- Travelling nut that raises and locks a drone's landing leg.
- Datum: where the M6 steel screw's axis crosses the axis of the links' eyes, at right angles.
- Runs 26.7 mm along the screw in a slot 12.05 mm wide, through an aluminium housing 24 mm thick.
- On each side of the housing a 4 mm steel link with an 8 mm eye turns on it. The links must not rub the housing. Ears outside them stand 32.6 mm apart.
- A 2 mm wire hangs from it parallel to the screw, 3.5 mm inward and 7.1 mm to one side.
- Landing: the links push it against the slot's wall with 6.7 kN together. The screw pulls with 290 N at most.
- 80 needed each year.

This nut slides on aluminium, turns in steel eyes and runs on a steel thread, so I make it of phosphor bronze. It starts as a turned bar, 14 mm across, with a journal on each end.

The body is 24.2 mm long and stands 0.1 mm proud of the housing on each side, which keeps the links off it. The journals are 7.95 mm across and 4 mm long. In a landing each carries 3.4 kN about 2.1 mm from the body: 7.1 N m, or about 145 MPa.

Two flats, 12 mm apart, guide it in the slot and stop it turning. Each is 7.2 mm high, so the 6.7 kN presses at about 39 MPa.

The M6 thread runs through all 14 mm. A blind 2.05 mm hole takes the wire, bonded in.

The model, in build123d:

```python
"""Trunnion nut. Its two flats run in the housing's slot."""

from build123d import *

PIN_PLAY = 0.05  # taken off the journals, which turn in the links' eyes, and added to the wire's hole
CASE_T = 24
CASE_WALL = 2
LINK_T = 4
PIN_D = 8
SCREW_D = 6
NUT_D = 14
NUT_W = 12
NUT_L = CASE_T + 0.2
SWITCH = (12.8, 6.5, 5.8)
STRIKER_D = 2
STRIKER_X = -3.5
STRIKER_SEAT = 2
STRIKER_Z = CASE_T / 2 - CASE_WALL - SWITCH[2] / 2
LINK_GAP = NUT_L + 2 * LINK_T + 0.4
BASE = (Align.CENTER, Align.CENTER, Align.MIN)
Y = Vector(0, 1, 0)


def hole(d, depth, along, *points):
    with Locations(*[Location(Plane(p, z_dir=along)) for p in points]):
        Cylinder(d / 2, depth, align=BASE, mode=Mode.SUBTRACT)


def lathe_profile(*points):
    """Half a section about z through (diameter, z) or (diameter, z, chamfer)."""
    with BuildSketch(Plane.XZ) as section:
        Polygon(*[(p[0] / 2, p[1]) for p in points], align=None)
        for d, z, size in (p for p in points if len(p) == 3):
            chamfer(section.vertices().sort_by_distance((d / 2, z, 0))[0], size)
    return section.sketch


half = [(NUT_D, NUT_L / 2), (PIN_D - PIN_PLAY, NUT_L / 2), (PIN_D - PIN_PLAY, NUT_L / 2 + LINK_T, 0.3), (0, NUT_L / 2 + LINK_T)]
with BuildPart() as nut:
    revolve(lathe_profile(*half, *[(p[0], -p[1], *p[2:]) for p in reversed(half)]))
    Box(NUT_W, 2 * NUT_D, LINK_GAP, mode=Mode.INTERSECT)
    hole(SCREW_D, NUT_D, Y, (0, -NUT_D / 2, 0))
    hole(STRIKER_D + PIN_PLAY, NUT_D, -Y, (STRIKER_X, STRIKER_SEAT, STRIKER_Z))

result = nut.part
```
